- Keeps water that runs down a machine's plastic base out of its mains switch box. One gasket lies on each side of the base's wall, and both are the same piece.
- Datum: the centre of the window in that wall, x across and y up. The window is 88 x 62 mm with 12 mm corners and must stay open for the switchgear.
- Outside, the gasket meets a flat steel panel, 124 x 80 x 2 mm with 8 mm corners.
- Inside, it meets the box's flange, of the same outline, round a 91 x 67 mm opening.
- Four M4 screws at x ±55, y ±22 mm clamp the stack. On either side of the wall, a brass spacer on each screw, 8 mm across and 2 mm thick, sets the gap. The spacers mustn't drop out during assembly.
- The wall is rotomoulded, so its face is slightly uneven.
- Water, grit and mild compound.
- 1,000 a year, two per machine.

An uneven plastic wall and only four small screws call for something soft. Closed-cell EPDM foam follows the wall, soaks up no water and withstands the compound. It is 3 mm thick, and the spacers stop it at 2 mm, so it is squeezed by about a third. Solid rubber would need at least 1 MPa for that: over 4,350 mm² some 4.4 kN, which would bow the 2 mm panel between its screws.

The outline follows panel and flange, 124 x 80 mm, and the opening follows the window. That leaves a band 9 mm wide above and below, of which 6.5 mm bears on the box's flange.

The screw holes are 7.6 mm, 0.4 mm less than the spacers, so the foam grips them during assembly. Between each hole and the window 7.4 mm of foam remains to stop water that creeps in along a screw.

One steel-rule die cuts the outline, window and holes together, and serves all 1,000 a year.

The part in CadQuery (millimetres):

```python
"""Panel gasket. Closed-cell foam, on both sides of the base's wall; it keeps what runs down the base out of the switch box."""

import cadquery as cq

PANEL_W = 124
PANEL_H = 80
PANEL_SCREW_X = 110
PANEL_SCREW_Y = 44
PANEL_CORNER_R = 8
PANEL_GASKET_T = 3
PANEL_GASKET_HOLE_D = 7.6
WINDOW_W, WINDOW_H, WINDOW_R = 88, 62, 12

window = (
    cq.Workplane("XY")
    .rect(WINDOW_W, WINDOW_H)
    .extrude(PANEL_GASKET_T)
    .edges("|Z")
    .fillet(WINDOW_R)
)

result = (
    cq.Workplane("XY")
    .rect(PANEL_W, PANEL_H)
    .extrude(PANEL_GASKET_T)
    .edges("|Z")
    .fillet(PANEL_CORNER_R)
    .cut(window)
    .faces(">Z")
    .workplane(origin=(0, 0, PANEL_GASKET_T))
    .rarray(PANEL_SCREW_X, PANEL_SCREW_Y, 2, 2)
    .hole(PANEL_GASKET_HOLE_D)
)
```
